- Pushes the front bumper of a robot vacuum cleaner back out after a knock, on the left side. Its mirror image works on the right.
- Datum: the robot's vertical axis and the top of a screw post on the chassis, 156 mm out from that axis, cored for a 2.2 mm screw.
- Along the same radial line, the chassis wall's outside lies at 163.5 mm. A notch 16 mm wide, level with the post's top, leads through it. It is not centred on the line: seen from the axis, its left edge lies 5.15 mm from the line. On the right, the front sensor's frame stands 8.8 mm from the line.
- The bumper's inner face is a cylinder of radius 171.8 mm. It should be touched about 47 mm to the left of the radial line, seen from the axis, and 4 to 13 mm above the post's top.
- The bumper moves 3 mm, at 28.5 degrees to the radial line.
- Both springs together should push with about 3 N at full stroke, and lightly at rest.
- Indoor air, some damp. 50,000 a year.

About 1.5 N over a few millimetres, in the narrow space between wall and bumper, suits a flat blade. I blank it from hard 301 strip, 0.5 mm thick, which needs no coating against damp, and bend the blade up once.

The foot is 10 mm wide and passes through the notch, 0.15 mm clear of its left edge. That edge keeps the leaf from turning on its one screw when the bumper pushes. The screw has 0.2 mm of play in its hole, so the foot is pushed sideways against the edge before the screw is tightened; otherwise the foot may sit up to 0.35 mm from the edge, which ends 7.5 mm out from the screw, and the tip could give way by 0.35 × 47 / 7.5 = 2.2 mm. The bend has an inner radius of 2 mm. The blade is 9 mm high and reaches 47 mm sideways, 42 of them free of the upstand:

- Stiffness: 3 × 190,000 × 0.094 / 42³ = 0.7 N/mm.
- The tip starts about 0.3 mm into the bumper's face, which keeps the bumper forward.
- At full stroke it bends about 2.6 mm. That gives 1.4 N along the bumper's travel.
- Stress: 1.5 × 190,000 × 0.5 × 2.6 / 42² = 210 MPa, low for hard 301 along the plain blade.
- The inside corner where the blade's lower edge meets the upstand has a radius of 1 mm. A sharp corner can raise the stress there two or three times, to about what hard 301 bears in lasting use, and the blade may crack. The radius holds the rise to about one and a half times: 1.5 × 210 = 315 MPa, well below that. It takes 1 mm of the 1.5 mm of straight upstand below the blade, and so stays clear of the bend.

The model, in build123d:

```python
"""Left bumper leaf. The robot's axis is z, and x runs out along the radial line; z = 0 is the floor, 42 mm below the post's top."""

import math
from build123d import *

BIG, SMALL = 2.9, 2.2  # thread-forming screws
CLEAR = {BIG: 3.3, SMALL: 2.6}
TUB_R = 163.5
LEAF_Z = 42
LEAF_LENGTH = 47
LEAF_T = 0.5
LEAF_SCREW_R = 156
CUT = Mode.SUBTRACT
ALONG_Y = Plane.XZ  # sketches in x and z, extruded along -y


def outline(points, r=0):
    """A closed sketch with corners of radius r. A third number is the radius of the arc that ends at that point (+ turns right)."""
    with BuildSketch() as sketch:
        with BuildLine():
            for a, b in zip([points[-1], *points], points):
                RadiusArc(a[:2], b[:2], b[2]) if len(b) > 2 else Line(a[:2], b)
        make_face()
        if r:
            fillet(sketch.vertices(), r)
    return sketch.face()


def rect(x0, x1, y0, y1, r=0):
    (x0, x1), (y0, y1) = sorted((x0, x1)), sorted((y0, y1))
    return outline([(x0, y0), (x1, y0), (x1, y1), (x0, y1)], r)


def disc(d, at=(0, 0)):
    return Face(Wire.make_circle(d / 2, Plane((at[0], at[1], 0))))


def prism(sketch, z0, z1, draft=0, on=Plane.XY):
    """The sketch at z0, extruded to z1 and narrowing on its way by the draft."""
    way = (0, 0, math.copysign(1, z1 - z0))
    solid = extrude(Pos(0, 0, z0) * sketch, abs(z1 - z0), way, mode=Mode.PRIVATE).solid()
    if draft:
        solid = solid.draft([f for f in solid.faces() if abs(f.normal_at().Z) < 1e-6], Plane((0, 0, z0), z_dir=way), draft)
    return solid.moved(on.location)


def pad(sketches, z0, z1, draft=0, on=Plane.XY, mode=Mode.ADD):
    add([prism(s, z0, z1, draft, on) for s in (sketches if isinstance(sketches, list) else [sketches])], mode=mode)


def pocket(sketches, z0, z1, draft=0, on=Plane.XY):
    pad(sketches, z0, z1, draft, on, CUT)


LEAF_R = TUB_R + 1.6
LEAF_W = 9
LEAF_FOOT = 10
LEAF_BEND = 2
LEAF_NECK = 2
LEAF_HEEL = 4.5
LEAF_CORNER = 1  # radius of the inside corner between blade and upstand


def bent_strip(path, t, r):
    """The side view of a strip of thickness t along its middle line, with bends of inner radius r."""
    with BuildSketch() as view:
        with BuildLine():
            FilletPolyline(*path, radius=r + t / 2)
        trace(line_width=t)
    return view.sketch.clean().face()


def make_right_bumper_leaf():
    """Lies along -y from its screw; the blade's tip presses on the bumper."""
    top = LEAF_Z + LEAF_BEND + LEAF_NECK + LEAF_W
    with BuildPart() as leaf:
        pad(bent_strip([(LEAF_SCREW_R - LEAF_HEEL, LEAF_Z + LEAF_T / 2), (LEAF_R + LEAF_T / 2, LEAF_Z + LEAF_T / 2), (LEAF_R + LEAF_T / 2, top)], LEAF_T, LEAF_BEND), -LEAF_FOOT / 2, LEAF_FOOT / 2, on=ALONG_Y)
        pad(rect(LEAF_R, LEAF_R + LEAF_T, -LEAF_LENGTH, 0), top - LEAF_W, top)
        # The blade's root is its most stressed spot, and a sharp corner there would crack
        low_edges = leaf.edges().filter_by(Axis.X).filter_by_position(Axis.Z, top - LEAF_W - 0.1, top - LEAF_W + 0.1)
        fillet(low_edges.sort_by(Axis.Y)[-1], LEAF_CORNER)
        pocket(disc(CLEAR[SMALL], (LEAF_SCREW_R, 0)), LEAF_Z, LEAF_Z + 1)
    return leaf.part


with BuildPart() as leaf:
    add(mirror(make_right_bumper_leaf(), Plane.XZ, mode=Mode.PRIVATE))

result = leaf.part
```
